This is the bin of a rolling ice caddy, 3,000 a year. It keeps 110 litres of ice (allow 775 N) for a day at 30 °C, and two people lift it empty by its ends, 180 N each. Measure from the floor, front face and centreline.

Castors 155 mm high sit at x 168 and 688, 205 mm either side, with M8 holes at 44 × 73 mm (73 across in front, lengthwise behind). The lid's grooves span 226.5 to 252 mm from the centreline; their roofs run 14 mm above a line that starts at height 613 and rises 2.7° rearward. The cover stands at height 598, its skirts 270 mm out, with M6 screws at x 495 and 782, height 618. A 400 mm wide shelf lies at height 220, from x 146 to 776. The drain's 26.9 mm spigot enters at x 142, height 178; its valve reaches 110 mm forward, 30° down, and must stay behind the front.

The bin needs two watertight skins with insulation between them and no joint at the rim, so I rotomould it in HDPE as one hollow part with a 3 mm skin, to be filled with foam. The cavity is 457 mm wide at the rim, which leaves room for 70 to 80 mm of foam in most of each side wall.

Rails 21.5 mm wide fit the lid's grooves with 2 mm of play a side. Such mouldings scatter by about 1 percent, which is 2.5 mm at the rails' outer sides, 250 mm out, so the lid can bind. Bin and lid must therefore cool on fixtures that hold rails and grooves within 1 mm of their drawn places. Sockets for brass inserts take the castor bolts and cover screws.

The floor has a well that falls 23 mm to the drain. An alcove 228 mm wide shelters the valve. For lifting there is a 36 mm bar at the rear, on three posts, and a hand pocket in front. The pocket costs insulation: only about 13 mm of foam is left behind its top. Draft of 1.5° outside and 2° in the cavity releases the mould. The sides widen upward to their top edges, so the mould parts along those edges and up the posts' front corners, and its lower half forms the sides whole. A flat seam at height 560 would be simpler to make, but above it the sides widen by another 4 mm to the posts' tops and would hold the upper half. Shrinkage of some 2 percent would not free them: the mould between the posts keeps the outer posts' inner sides 247 mm out, so only the 67 mm beyond draws in, by 1.3 mm. Between the posts the skin shrinks onto the mould and could stick at a draft of 0.5°, so the draft there is 1°. This narrows the middle post from 60 mm at its top to 40 mm at its foot. The reeds in the side panels do catch in the lower half: they stand 3.5 mm proud and end at height 530, below the top edges. Once the upper half is off, nothing holds the sides out there, and shrinkage of 2 percent draws them in by up to 6 mm, 305 mm out, which should free the reeds.

CAD program (build123d, mm):

```python
"""Body."""

from functools import cache
from math import cos, radians, sqrt, tan
from build123d import *

SKIN = 3
EDGE, COVE = 5, 2  # defaults; the body's own radii follow, and 0.5 less than EDGE rounds the foot of the raised rim
BODY_EDGE, BODY_COVE = 6, 5
FOAM_EDGE, BUILD_UP = 3.6, 0.25  # the skin's free face is uneven; the body's is drawn a little thicker at edges, coves and inserts
DRAFT, CORE_DRAFT = 1.5, 2
HALF_W, BOTTOM, WIDTH_Z, TOP = 310, 155, 560, 721  # the sides are HALF_W out at WIDTH_Z
BOW_R, CORNER_R = 2000, 45
REAR = [(868, BOTTOM), (872, 293, 40), (953, 508, 40), (972, TOP, 20)]
RIM_Z, RIM_SLOPE = 613, 2.7  # the rim rises to the rear, so the lid closes downhill
RAIL_X, RAIL_Y, RAIL_H = (30, 830), 250, 14
LIP_X, LIP_Y, LIP_H, BEVEL = 33, 231, 6, [(-20, 572), (20, 603, 14), (32, 604)]
MOUTH_X, MOUTH_Y = (50, 812), 228.5
LEDGE_Z, LEDGE_X, RISER_X, RISER_Y = 598, 315, 844, 270
POST_X, POST_Y, POST_R = (889, 904), (30, 247), 12
BAR_X, BAR_Z, BAR_D = 950, 701, 36
BACK_X = (846, 868)  # rear wall between the posts
BAND_X, BAND_DEPTH = (172, 509), 8  # sunk, reeded panel in each side
REEDS, REED_PITCH, REED_R, REED_H, REED_Z = 7, 45.5, 88, 3.5, (168, 530)
POCKET_Y, POCKET_TOP, POCKET_X = 76, 525, (52, 38)  # hand pocket in the front
ALCOVE_Y, ALCOVE_TOP, ALCOVE_R = 114, 243, 6  # shelters the faucet
SCALLOP_R, SCALLOP_Z, SCALLOP_Y = 52, 577, 291  # finger room under the rear knobs
FLOOR_Z, FLOOR_X = 220, (135, 797)
WELL_Y, WELL_Z, WELL_END = 130, (182, 205), 750  # the well falls to the drain's lower lip
DRAIN_X, DRAIN_Z, DRAIN_TILT, DRAIN_D, DRAIN_WALL = 142, 178, 30, 27, 30
KNOB_X, KNOB_Z = (495, 782), 618
TRACK = 410
SWIVEL_X = 168
RIGID_X = 688
PLATE_HOLES = (44, 73)
CASTOR_INSERT, COVER_INSERT = (8, 14, 14), (6, 12, 10)  # thread, outside and thread length
PLUG_D = 16
RIM = Pos(0, 0, RIM_Z) * Rot(0, -RIM_SLOPE, 0)
DRAIN = Pos(DRAIN_X, 0, DRAIN_Z) * Rot(0, -90 - DRAIN_TILT, 0)  # z points out of the drain
SWIVELS = [Pos(SWIVEL_X, s * TRACK / 2, BOTTOM) for s in (-1, 1)]
RIGIDS = [Pos(RIGID_X, s * TRACK / 2, BOTTOM) for s in (-1, 1)]
BOLTS = [p * hole * Rot(180, 0, 0) for p in [s * Rot(0, 0, 90) for s in SWIVELS] + RIGIDS for hole in GridLocations(*PLATE_HOLES[::-1], 2, 2)]
STUDS = [Pos(x, s * RISER_Y, KNOB_Z) * Rot(-90 * s, 0, 0) for s in (-1, 1) for x in KNOB_X]
BODY_FILL = Pos(450, 0, BOTTOM) * Rot(180, 0, 0)


def slope(angle):
    return tan(radians(angle))


def on_rim(x, h):
    """x and z of the place that lies x along the rim and h above it."""
    p = (RIM * Pos(x, 0, h)).position
    return p.X, p.Z


def on_drain(depth, z):
    """x and z of the place at height z, depth behind the drain's mouth."""
    return DRAIN_X + depth / cos(radians(DRAIN_TILT)) + (DRAIN_Z - z) * slope(DRAIN_TILT), z


def side_y(z):
    return HALF_W + (z - WIDTH_Z) * slope(DRAFT)


def both(shape):
    return [shape, shape.mirror(Plane.XZ)]


def prism(outline, a, b, grow=0, plane=Plane.XZ, radius=0):
    """An outline of (u, v) or (u, v, corner radius), drawn from a to b off the plane, and grown all round."""
    with BuildPart() as block:
        with BuildSketch(plane.offset(a - grow)):
            with BuildLine():
                FilletPolyline(*[p[:2] for p in outline], radius=[(*p, radius)[2] for p in outline], close=True)
            make_face()
            if grow:
                offset(amount=grow, kind=Kind.INTERSECTION)
        extrude(amount=b - a + 2 * grow, dir=plane.z_dir)
    return block.part


def bowed(length, half_width, bow, corner, inset):
    """A plan with a bowed front at x = 0, and round front corners."""
    with BuildSketch() as plan:
        with Locations((-10, 0)):
            Rectangle(length + 10 - inset, 2 * (half_width - inset), align=(Align.MIN, Align.CENTER))
        with Locations((bow, 0)):
            Circle(bow - inset, mode=Mode.INTERSECT)
        fillet(plan.vertices().group_by(Axis.X)[0], corner - inset)
    return plan.sketch


def grown(core, by):
    half = core.solid().split(Plane.XZ.offset(-5)).offset_3d(None, by).split(Plane.XZ)  # cut clear of the middle post's round edges
    return half.fuse(half.mirror(Plane.XZ))


def recess(outline, a, b, cove=COVE, plane=Plane.XZ, lean=0, level=Plane.XY, deep=EDGE):
    """What a recess takes from a core. Its ends lean in going up, and are at a and b at that level."""
    with BuildPart() as tool:
        add(prism(outline, a, b, deep, plane, cove + 1))
        is_end = lambda face: abs(face.normal_at().dot(plane.z_dir)) > 0.5
        if lean:
            draft(tool.faces().filter_by(is_end), level, lean)
        fillet(tool.faces().filter_by(is_end).edges(), cove + deep)
    return tool.part


def body_core(deep, build_up):
    tighter = build_up / (sqrt(2) - 1)
    hollow = lambda outline, a, b, radius, **how: recess(outline, a, b, radius - tighter, deep=deep, **how)
    with BuildPart() as ledge:  # the cover's seat round the raised rim
        add(prism([(LEDGE_X - 86, LEDGE_Z + 84), (LEDGE_X, LEDGE_Z, 6), (POST_X[0], LEDGE_Z, 15), (POST_X[1], TOP + 14)], -330, 330, deep))
        with BuildSketch(Plane.XY.offset(LEDGE_Z - 10)):
            RectangleRounded(2 * (RISER_X - deep), 2 * (RISER_Y - deep + (KNOB_Z - LEDGE_Z + 10) * slope(DRAFT)), 8)
        extrude(amount=160, taper=DRAFT, mode=Mode.SUBTRACT)
        fillet(ledge.edges(Select.NEW).filter_by_position(Axis.Z, 0, LEDGE_Z + 50), EDGE - 0.5 - tighter + deep)
    with BuildPart() as body:
        with BuildSketch(Plane.XY.offset(100)):
            add(bowed(1000, HALF_W, BOW_R, CORNER_R, deep))
        extrude(amount=660)
        # the sides widen up to their top edges, where the mould parts: its lower half forms them whole
        draft(body.faces().sort_by(Axis.Z)[1:-1], Plane.XY.offset(WIDTH_Z), -DRAFT)
        add(prism([(-20, BOTTOM), *REAR, (on_rim(880, 0)[0], TOP), on_rim(880, 0), on_rim(-20, 0)], -330, 330, -deep), mode=Mode.INTERSECT)
        # raised lip round the mouth: its sides are the lid's rails
        with BuildSketch(Plane(RIM).offset(-deep - 1)):
            with Locations((sum(RAIL_X) / 2, 0)):
                RectangleRounded(RAIL_X[1] - RAIL_X[0] - 2 * deep, 2 * (RAIL_Y - deep), 2)
        extrude(amount=RAIL_H + 1, taper=CORE_DRAFT)
        fillet(body.edges(Select.NEW), BODY_COVE - tighter + deep)
        add(ledge.part, mode=Mode.SUBTRACT)
        front = lambda h: on_rim(MOUTH_X[0] - h * slope(CORE_DRAFT), h)
        cavity = [front(100), (*front(-345), 30), (FLOOR_X[0], FLOOR_Z, 20), (FLOOR_X[1], FLOOR_Z, 20), (MOUTH_X[1] + 3, 750)]
        well = [on_drain(DRAIN_WALL, FLOOR_Z + 6), on_drain(DRAIN_WALL, WELL_Z[0]), (WELL_END, WELL_Z[1], 9), (WELL_END + 10, 250), (200, 250)]
        lip = [*BEVEL, (*on_rim(LIP_X, LIP_H), 11.5), (*on_rim(75, LIP_H), 40), on_rim(200, 50), (200, 700), (-20, 700)]
        pocket = [(-30, 200), (POCKET_X[0], 200), (POCKET_X[1], POCKET_TOP), (-30, POCKET_TOP + 3)]
        alcove = [(-30, 120), on_drain(0, 120), (*on_drain(0, 205), 15), (70, ALCOVE_TOP - 7, 10), (-30, ALCOVE_TOP + 2)]
        band = [(BAND_DEPTH + build_up / 2 - side_y(z), z) for z in (100, 700)] + [(-350, 700), (-350, 100)]
        tip = SCALLOP_Z - SCALLOP_R * (sqrt(2) - 1)
        scallop = [(KNOB_X[1], tip, SCALLOP_R), (KNOB_X[1] + 80, tip + 80), (KNOB_X[1] - 80, tip + 80)]
        window = [(BACK_X[0], 130), (1020, 130), (1020, 760), (BACK_X[1], 760)]
        for tool in (
            hollow(cavity, -MOUTH_Y, MOUTH_Y, 6, lean=-CORE_DRAFT, level=Plane(RIM)),
            hollow(well, -WELL_Y, WELL_Y, 5, lean=-5, level=Plane.XY.offset(FLOOR_Z)),
            hollow(lip, -LIP_Y, LIP_Y, 4.5, lean=-CORE_DRAFT, level=Plane(RIM)),
            hollow(pocket, -POCKET_Y, POCKET_Y, 6, lean=DRAFT, level=Plane.XY.offset(POCKET_TOP)),
            hollow(alcove, -ALCOVE_Y, ALCOVE_Y, ALCOVE_R, lean=7, level=Plane.XY.offset(BOTTOM)),
            both(hollow(band, *BAND_X, BODY_COVE, plane=Plane.YZ)),
            both(hollow(scallop, SCALLOP_Y, 340, BODY_COVE)),
            both(hollow(window, *POST_Y, 7, lean=1, level=Plane.XY.offset(TOP))),  # the skin shrinks onto the mould here
        ):
            add(tool, mode=Mode.SUBTRACT)
        fillet(body.edges().filter_by(lambda e: e.center().X > RISER_X + 40 and e.center().Z > KNOB_Z + 10), POST_R - deep)
    return body.part


def socket(d, depth, inset, through=False):
    """What a mould pin or an insert takes from a shell; the skin wraps round it."""
    r = d / 2 + inset
    flare = inset + r / 8 if inset else 0
    nose = [(r * u, 1 - depth - r * v) for u, v in ((1, 0.27), (0.73, 0.73), (0.27, 1), (0, 1))]
    mouth = [(0, 1), (r + flare, 1), *([(r + flare, 0), (r, -flare)] if inset else [])]
    end = [(u, -depth - v) for u, v in reversed(mouth)] if through else nose
    return turned(mouth + end)


def reed(inset):
    """One of the upright reeds, on a wall that faces +x at x = 0."""
    low, high = REED_Z
    with BuildPart() as part:
        with BuildSketch(Plane.XZ.rotated((0, 0, -17))):
            crest, deep = REED_R, 12
            Polygon((crest - deep, low - 6), (crest - REED_H - 2, low - 6), (crest, low + 3 * REED_H), (crest, high - 1.8 * REED_H), (crest - deep, high + 1.8 * (deep - REED_H)), align=None)
            if inset:
                offset(amount=-inset, kind=Kind.INTERSECTION)
        revolve(revolution_arc=34)
    return Pos(REED_H - REED_R, 0, 0) * part.part


@cache
def body_form(inset):
    """The body as a solid, inset under its surface."""
    edge, build_up = (FOAM_EDGE, BUILD_UP) if inset else (BODY_EDGE, 0)
    band = Pos(sum(BAND_X) / 2, BAND_DEPTH - side_y(0), 0) * Rot(DRAFT, 0, -90)
    reeds = [Pos((k - (REEDS - 1) / 2) * REED_PITCH, 0, 0) * band * reed(inset + build_up / 2) for k in range(REEDS)]
    with BuildPart() as body:
        add(grown(body_core(inset + edge, build_up), edge))
        add([r for one in reeds for r in both(one)])
        with Locations(Pos(BAR_X, 0, BAR_Z) * Rot(90, 0, 0)):
            Cylinder(BAR_D / 2 - inset, 2 * POST_Y[1] + 50)
        fillet(body.edges(Select.NEW), inset + 2.5)
        for seats, (_, d, length) in ((BOLTS, CASTOR_INSERT), (STUDS, COVER_INSERT)):
            with Locations(seats):
                add(socket(d, length + 1, inset + build_up), mode=Mode.SUBTRACT)
        add(DRAIN * socket(DRAIN_D, DRAIN_WALL + 5, inset), mode=Mode.SUBTRACT)  # a tube that joins both skins
    return body.part


def turned(outline, axis=Axis.Z):
    """A round piece from its half section of (radius, height) or (radius, height, corner radius)."""
    with BuildPart() as part:
        with BuildSketch(Plane.XZ if axis == Axis.Z else Plane.XY):
            with BuildLine():
                FilletPolyline(*[p[:2] for p in outline], radius=[(*p, 0)[2] for p in outline], close=True)
            make_face()
        revolve(axis=axis)
    return part.part


form = body_form
fill = BODY_FILL

with BuildPart() as skin:
    add(form(0))
    add(form(SKIN), mode=Mode.SUBTRACT)
    with Locations(fill):
        Hole(PLUG_D / 2, SKIN + 1)

result = skin.part
```
